At each end of a robot track, a fixed dog has to push up the roller of a limit switch that travels with the carriage.

1. The dog sits on a milled iron face. The roller is 12 mm in diameter and 8 mm wide, and at rest its lowest point is 4 mm above that face.
2. The contacts open after about 2 mm of lift. The plunger's whole stroke is 6 mm.
3. Once open, the contacts must stay open for another 93 mm of travel, until the end stops are crushed flat.
4. The roller arrives at up to 2 m/s, from opposite sides at the two ends of the track. One part serves both, and it must not matter which way round it is fitted.
5. A guide block passes 12.7 mm above the face and reaches 3 mm past the roller's line.
6. Chips and coolant; 400 a year.

Height comes first. A dog 8 mm high lifts the roller by 4 mm: twice what opens the contacts, with 2 mm of plunger stroke left. The guide block passes 4.7 mm above it.

Both ends have 30° ramps, so the dog fits either way round. At 2 m/s they lift the roller at 1.2 m/s, which has to be tested with the switch. The lift reaches 2.1 mm when the roller's centre is 9 mm past the toe. Another 93 mm brings it to 102 mm. At a length of 120 mm the far ramp starts at 106 mm, so the switch is still fully lifted.

The two M6 screws stand on the roller's own line, 50 mm apart, and are countersunk. A raised button head would add 3.3 mm and drive the plunger past its stroke. The width of 25 mm leaves metal round the countersinks and room for sideways error of the 8 mm roller.

Bright S235 flat bar needs only sawing, ramps and two holes; zinc plating protects it.

The model, in CadQuery:

```python
"""Switch dog."""

import math
import cadquery as cq

CLEAR = {6: 6.6, 8: 9, 10: 11}  # ISO 273, medium
SUNK_HEAD = 2.24  # ISO 10642: head over thread diameter

DOG = (120, 25, 8)
DOG_RAMP = 30
DOG_SCREW = 25
DOG_RUN = DOG[2] / math.tan(math.radians(DOG_RAMP))
DOG_OUTLINE = [(-DOG[0] / 2, 0), (DOG[0] / 2, 0), (DOG[0] / 2 - DOG_RUN, DOG[2]), (DOG_RUN - DOG[0] / 2, DOG[2])]

dog = (
    cq.Workplane("XZ")
    .polyline(DOG_OUTLINE)
    .close()
    .extrude(DOG[1] / 2, both=True)
    .faces(">Z")
    .workplane(origin=(0, 0, DOG[2]))
    .pushPoints([(-DOG_SCREW, 0), (DOG_SCREW, 0)])
    .cskHole(CLEAR[6], 6 * SUNK_HEAD, 90)
)

result = dog
```
